The left end of a robot's floating sweeping brush needs one part that carries its bearing, motor and pivot and keeps hair off the belt. Datum: brush axis and brush housing's end face; positions are (ahead, up), depths outward.

- Housing: 2.9 mm screws at (±31.5, 4.5).
- Bearing 626, 19 x 6, on the axis, 0 to 6 deep.
- Motor at (-8, 51.6), its face on the datum face and its body inboard: 13 mm pilot, M3 threads 12.5 ahead and behind.
- Pulleys up to 37.6 across, 17 deep. The toothed belt has no tensioner and pulls 39 N at stall.
- Pivot pin, 6 mm, at (58, 18), in a slot 3.6 wide centred 1.5 deep. The pin's cap, level at 18 up, stops the swing 3 degrees down.
- Well: 24 deep, 38 ahead and behind (the pivot has its own passage), roof 82 up, which may stop the swing at 10 degrees.
- Floor: 25 below the axis.
- 2,000 a year.

Bearing, motor and pivot must keep their distances under belt pull beside a warm motor, so the part is moulded in PA6 with 30% glass.

It is a 3 mm plate with a belt chamber on its outer side, 18 mm deep over all, with 2.2 mm walls. The chamber follows the two pulleys, and is wide enough at the motor for the screw heads. It is open outward, so the belt goes on last; two bosses take the screws of a cover.

The bearing's seat is bored to 18.95 mm after moulding, because a moulded bore would not be round enough for a press fit.

The motor's holes are oversize, 13.8 for the pilot and 3.8 for the screws. The motor can shift 0.4 mm each way, and that tensions the belt.

A link runs forward to a 6.2 mm eye. Its underside slopes 3 degrees, so at the lower stop it lands flat on the pin's cap and not on an edge.

The model, in build123d:

```python
"""Belt case. The left side plate: it carries the motor and encloses the belt.
x is ahead and y up from the brush axis; the datum face lies at z = -114, and outward is toward -z."""

import math
from build123d import *

DEEP_DRAFT = 0.6
STRAIGHT = 9
BOSS = {2.2: (5.5, 1.8, 2.5), 2.9: (6.5, 2.35, 3.2), 3.5: (7.5, 2.8, 3.9)}
SIDES = (-1, 1)
UNDER_Z = 43
PIVOT_D = 6
LINK_T = 3
SINK = 3
SMALL_SEAT_R = 18.95 / 2
MOTOR_PCD = 25
BRUSH_Y = 30
BRUSH_R = 25
BRUSH_HALF = 114
BRUSH_PIVOT_Y = 88
BRUSH_MOTOR = (-8, 51.6)
BRUSH_END_SCREWS, BELT_COVER_SCREWS = [(-31.5, 4.5), (31.5, 4.5)], [(-25, 24), (25, 24)]
BLOCK_BOSS = 8.5
BELT_CASE_X = -132
ADD, CUT, KEEP = Mode.ADD, Mode.SUBTRACT, Mode.INTERSECT


def slope(degrees):
    return math.tan(math.radians(degrees))


def polar(r, degrees, about=(0, 0)):
    return about[0] + r * math.cos(math.radians(degrees)), about[1] + r * math.sin(math.radians(degrees))


def both_sides(points):
    return [(s * x, y) for x, y in points for s in SIDES]


def shifted(at, places):
    return [(at[0] + x, at[1] + y) for x, y in places]


BRUSH_PIVOT = (BRUSH_PIVOT_Y - BRUSH_Y, UNDER_Z - BRUSH_R)


def poly(points, r=0):
    """A closed outline. Its corners are rounded by r, or each by its own third number."""
    with BuildSketch() as sketch:
        Polygon(*[p[:2] for p in points], align=None)
        for p in points:
            if radius := (p[2] if len(p) > 2 else r):
                fillet(sketch.vertices().sort_by_distance((*p[:2], 0))[0], radius)
    return sketch.sketch.face()


def disc(d, at=(0, 0)):
    with BuildSketch() as sketch:
        with Locations(tuple(at[:2])):
            Circle(d / 2)
    return sketch.sketch.face()


def discs(d, places):
    return [disc(d, at) for at in places]


def hull(circles, more=0):
    """The outline round circles (x, y, r), given anticlockwise."""
    circles = [(x, y, r + more) for x, y, r in circles]
    pairs = list(zip(circles, circles[1:] + circles[:1]))
    ways = [math.degrees(math.atan2(b[1] - a[1], b[0] - a[0]) - math.acos((a[2] - b[2]) / math.dist(a[:2], b[:2]))) for a, b in pairs]
    with BuildSketch() as sketch:
        with BuildLine():
            for k, (a, b) in enumerate(pairs):
                CenterArc(a[:2], a[2], ways[k - 1], (ways[k] - ways[k - 1]) % 360)
                Line(polar(a[2], ways[k], a), polar(b[2], ways[k], b))
        make_face()
    return sketch.sketch.face()


def pad(sketch, z0, z1, draft=0, on=Plane.XY, mode=ADD):
    """Extrudes one sketch or several from height z0 to z1 over the plane; with draft it narrows on the way."""
    faces = [f if f.normal_at().Z > 0 else -f for s in (sketch if isinstance(sketch, list) else [sketch]) for f in s.faces()]
    solids = [extrude(face, abs(z1 - z0), taper=draft, mode=Mode.PRIVATE).solid() for face in faces]
    return add([on.location * Pos(0, 0, z0) * (solid if z1 > z0 else solid.mirror(Plane.XY)) for solid in solids], mode=mode)


def cut(sketch, z0, z1, draft=0, on=Plane.XY):
    return pad(sketch, z0, z1, draft, on, CUT)


def spun(profile, at=((0, 0),), on=Plane.XY, mode=ADD):
    """Revolves a profile of (radius, height) about the plane's normal, at each place."""
    with BuildPart() as one:
        revolve(Plane.XZ * poly(profile), Axis.Z)
    return add([on.location * Pos(*p[:2]) * one.part for p in at], mode=mode)


def hole(d, places, mouth, floor, on=Plane.XY):
    """Cored holes with a lead-in, which taper beyond their straight part."""
    way, r = math.copysign(1, floor - mouth), d / 2
    straight = STRAIGHT if d > 2 else 2
    tapered = max(abs(floor - mouth) - straight, 0)
    knee = [(r, mouth + way * straight)] if tapered else []
    spun([(0, mouth), (r + 0.4, mouth), (r, mouth + way * 0.4), *knee, (r - tapered * slope(DEEP_DRAFT), floor), (0, floor)], places, on, CUT)


def bosses(places, z0, z1, screw=2.9, floor=None, on=Plane.XY):
    """Screw bosses that stand on height z0, with a pilot hole from z1 down to floor."""
    outside, pilot, _ = BOSS[screw]
    way = math.copysign(1, z1 - z0)
    spun([(0, z0 - way), (outside / 2 + (abs(z1 - z0) + 1) * slope(DEEP_DRAFT), z0 - way), (outside / 2, z1), (0, z1)], places, on)
    hole(pilot, places, z1, z0 if floor is None else floor, on)


def at_level(edges, z):
    return ShapeList(edge for edge in edges if all(abs(edge.position_at(k).Z - z) < 1e-4 for k in (0, 0.5, 1)))


def corners(body, inside=True, least=50):
    """The edges at which two faces meet in an inside corner, or in an outside one, of so many degrees or more."""
    sides, found = {}, ShapeList()
    for face in body.faces():
        for edge in face.edges():
            sides.setdefault(edge, []).append(face)
    for edge, faces in sides.items():
        at = edge.position_at(0.5)
        a, b = faces[0].normal_at(at), faces[-1].normal_at(at)
        if a.get_angle(b) > least and body.part.is_inside(at + (a - b) * 0.05) == inside:
            found.append(edge)
    return found


def blunt(sketch, z0, z1, draft, r, mode=ADD):
    """A pad whose far edge is rounded by r."""
    with BuildPart() as body:
        pad(sketch, z0, z1, draft)
        if r:
            fillet(at_level(body.edges(), z1), r)
    return add(body.part, mode=mode)


def brush_end_outline(chin):
    """A side plate with its link to the pivot; chin is its lower front corner."""
    a, b = BRUSH_PIVOT
    link = lambda u: (u, b + (a - u) * slope(SINK))  # it comes down flat on the pivot's cap
    return poly([(-chin[0], chin[1], 5), (*chin, 5), (35, -1, 4), (*link(35), 2), (*link(a - 7), 1), (a - 7, b - 7, 5), (a + 7, b - 7, 6.5), (a + 7, b + 7, 6.5),
                 (34, b + 11, 2), (31, 32, 3), (-32, 32, 4), (-35, 9, 4), (-35, -1, 4)])


def brush_end(way, chin):
    face = way * BRUSH_HALF
    pad(brush_end_outline(chin) - disc(PIVOT_D + 0.2, BRUSH_PIVOT) - discs(BOSS[2.9][2], BRUSH_END_SCREWS), face, face + way * LINK_T)


def bearing_seat(way, through):
    """A boss with the seat of a 626 bearing."""
    face = way * BRUSH_HALF
    pad(disc(24), face + way, face + way * BLOCK_BOSS, DEEP_DRAFT)
    spun([(r, face + way * z) for r, z in ((0, 0), (10, 0), (SMALL_SEAT_R, 0.5), (SMALL_SEAT_R, 6), (7, 6), (7, through), (0, through))], mode=CUT)


def belt_plan(inset):
    return hull([(0, 0, 21.7), (*BRUSH_MOTOR, 19.5)], -inset)


BRUSH_MOTOR_HOLES = both_sides([(MOTOR_PCD / 2, 0)])

face, back, chin, wall = -BRUSH_HALF, -BRUSH_HALF - LINK_T, (17, -21.7), 2.2
with BuildPart() as case:
    pad(belt_plan(0), face, BELT_CASE_X, DEEP_DRAFT)
    brush_end(-1, chin)
    with BuildPart() as root:  # the radius between the wall and the plate
        pad(belt_plan(0), face, back - wall, DEEP_DRAFT)
        pad(belt_plan(-wall), face, back)
        fillet(corners(root), wall / 2)
        pad(brush_end_outline(chin), face, back - wall, mode=KEEP)
    blunt(belt_plan(wall), BELT_CASE_X, back, DEEP_DRAFT, wall / 2, CUT)
    bearing_seat(-1, BLOCK_BOSS)
    fillet(at_level(corners(case), back), wall / 2)
    bosses(BELT_COVER_SCREWS, back, BELT_CASE_X, floor=back)
    cut([disc(13.8, BRUSH_MOTOR)] + discs(3.8, shifted(BRUSH_MOTOR, BRUSH_MOTOR_HOLES)), face, back)  # the play sets the belt

result = case.part
```
